- Mounts a small loudspeaker behind a robot's rear wall and lets its voice out.
- Datum: inside face of the wall, on the speaker's axis. The wall is 1.5 mm steel with a round opening of 64.5 mm.
- Two M4 studs stand inward from the wall, 41 mm above and below the axis.
- The speaker is 50 mm across and 16 deep, and is taped on by a flat ring at its rim.
- At least 40 mm is free behind the wall.
- Wiped with disinfectant. Trolleys and fingers must not reach the cone.
- 500 a year; the front is in plain view.

Fingers and trolleys keep the speaker back from the wall's face, so the part becomes a dish: its floor lies 10 mm behind the outside, and the speaker is taped to the back of it. Dish and speaker together end 26.5 mm behind the wall, inside the 40.

ABS stands the wiping and moulds with a clean visible face. The dish's side flares from 51 to 60 mm, so it draws easily. A 64 mm shoulder fills the wall's opening with 0.25 mm of play all round and ends flush outside, which hides the cut edge.

Eighteen holes of 2 mm, in rings of 6 and 12, let the sound out and keep fingers off the cone; pins in the mould form them. The 2 mm flange behind the wall has two ears with 4.5 mm holes for the studs, so no screw shows. Parting the mould at the flange's face keeps the line out of sight.

The part in CadQuery (millimetres):

```python
"""Speaker dish. Its flange lies on the inside of the rear wall, at z = 0."""

import cadquery as cq

SHEET = 1.5
CLEAR = {3: 3.4, 4: 4.5, 5: 5.5, 6: 6.6, 10: 11}  # clearance holes, ISO 273
DISH_D = 60
DISH_DEEP = 10
DISH_EAR = 41

r, floor = DISH_D / 2, SHEET - DISH_DEEP

ears = cq.Workplane("XY").slot2D(2 * DISH_EAR + 16, 16, 90).extrude(-2)
body = (
    cq.Workplane("XZ")
    .polyline([
        (0, floor - 2), (r - 3, floor - 2), (r + 1, -2), (r + 4, -2),
        (r + 4, 0), (r + 2, 0), (r + 2, SHEET), (0, SHEET),
    ])
    .close()
    .revolve(360, (0, 0), (0, 1))
)
hollow = (
    cq.Workplane("XZ")
    .polyline([(0, floor), (r - 4.5, floor), (r, SHEET), (0, SHEET)])
    .close()
    .revolve(360, (0, 0), (0, 1))
)

dish = (
    ears.union(body)
    .cut(hollow)
    .copyWorkplane(cq.Workplane("XY", origin=(0, 0, SHEET)))
    .pushPoints([(0, -DISH_EAR), (0, DISH_EAR)])
    .hole(CLEAR[4])
    .polarArray(7, 0, 360, 6)
    .hole(2)
    .polarArray(14, 0, 360, 12)
    .hole(2)
)

result = dish
```
